A toy's overload clutch has an acetal gear with ridges on its face. This dog is pressed on to them, turns the output, and rides up when the load is too high.

Heights from the gear's face:
- Ridges: four at 90°, from 3.4 to 4.6 mm radius, 0.6 mm high, 30° flanks, crests 0.2 mm wide.
- Output hub of glass-filled nylon, Ø5.7 at its end and slightly thicker further up.
- On the same piece, four claws midway between the ridges: 3 mm wide, 5 to 6.25 mm radius, from 0.4 mm upwards.
- Spring: 8 mm outside, 6.4 mm inside, 14 to 17 N; its seat on the dog is at 2.5 mm.
- A bearing block stands 8 mm from the axis.

It passes up to 0.095 N·m and must slide freely while loaded, greased once. 200,000 a year.

The dog does two jobs at once: it slides along the hub and it drives the claws. It is a plain disc of PA6, 2.4 mm thick and 12.8 mm across, which clears the bearing block and runs well on the acetal ridges.

Its grooves copy the ridges but are only 0.5 mm deep. So the ridges hold the disc 0.1 mm off the gear. The grooves leave 1.9 mm of disc behind them.

Four notches in the rim take the claws with about 0.1 mm of play on each side. Driving out there keeps the force low: 0.095 / (4 × 0.0056) is about 4 N on each claw, so friction does not stop the disc from lifting. The bore is 6 mm and leaves room on the tapered hub at full lift. The back is flat, and the spring sits on it between bore and notches.

The part in build123d (millimetres):

```python
"""Clutch dog. It slides on the output hub, and drives the hub's claws with the notches in its rim.
z = 0 is its grooved face, 0.1 mm above the gear's face."""

import math
from build123d import *

DRAFT = 1.0
RIB_DRAFT = 0.6
PLAY = 0.2
ROLLERS = 9
RAMP_H, RAMP_ANGLE, RAMP_R, DOG_D, DOG_L, DOG_HUB, CLAW_R, CLAW_W = 0.6, 30, (3.4, 4.6), 12.8, 2.4, 5.8, 5, 3


def tan(a):
    return math.tan(math.radians(a))


def post(x, y, d, root, tip, draft=DRAFT):
    """A round boss or core pin: d across at its tip, and wider toward its root."""
    high = abs(tip - root)
    base = Plane((x, y, root), x_dir=(1, 0, 0), z_dir=(0, 0, tip - root))
    return Solid.make_cone(d / 2 + high * tan(draft), d / 2, high, base) if draft else Solid.make_cylinder(d / 2, high, base)


def block(xs, ys, root, tip, draft=RIB_DRAFT):
    """A rib or pocket: xs by ys at its tip, and wider toward its root."""
    high = abs(tip - root)
    base = Plane((sum(xs) / 2, sum(ys) / 2, root), x_dir=(1, 0, 0), z_dir=(0, 0, tip - root))
    sides = [abs(b - a) + 2 * high * tan(draft) for a, b in (xs, ys)]
    return Solid.extrude_taper(Face.make_rect(*sides, base), base.z_dir * high, draft)


def ring_of(shape, count=ROLLERS):
    return [shape.rotate(Axis.Z, 360 * k / count) for k in range(count)]


def ramps(z, grow=0.0):
    """Four ridges, on whose flanks the clutch slips."""
    foot = 0.1 + (RAMP_H + 0.2) / tan(RAMP_ANGLE)
    with BuildPart() as ridge:
        with BuildSketch(Plane.YZ.offset(RAMP_R[0] - 6 * grow)):
            Polygon((-foot, z - 0.2), (foot, z - 0.2), (0.1, z + RAMP_H), (-0.1, z + RAMP_H), align=None)
        extrude(amount=RAMP_R[1] - RAMP_R[0] + 7 * grow)
    return ring_of(ridge.part, 4)


def claws(root, tip, play=0.0):
    """Four bars between the ramps, CLAW_R from the axis."""
    return ring_of(block((CLAW_R - play, DOG_D), (-CLAW_W / 2 - play, CLAW_W / 2 + play), root, tip).rotate(Axis.Z, 45), 4)


with BuildPart() as dog:
    add(post(0, 0, DOG_D - 0.1, 0, DOG_L))
    add([post(0, 0, DOG_HUB + PLAY, DOG_L + 1, -1, RIB_DRAFT), *claws(DOG_L + 1, -1, PLAY / 2), *ramps(-0.1, 0.2)], mode=Mode.SUBTRACT)

result = dog.part
```
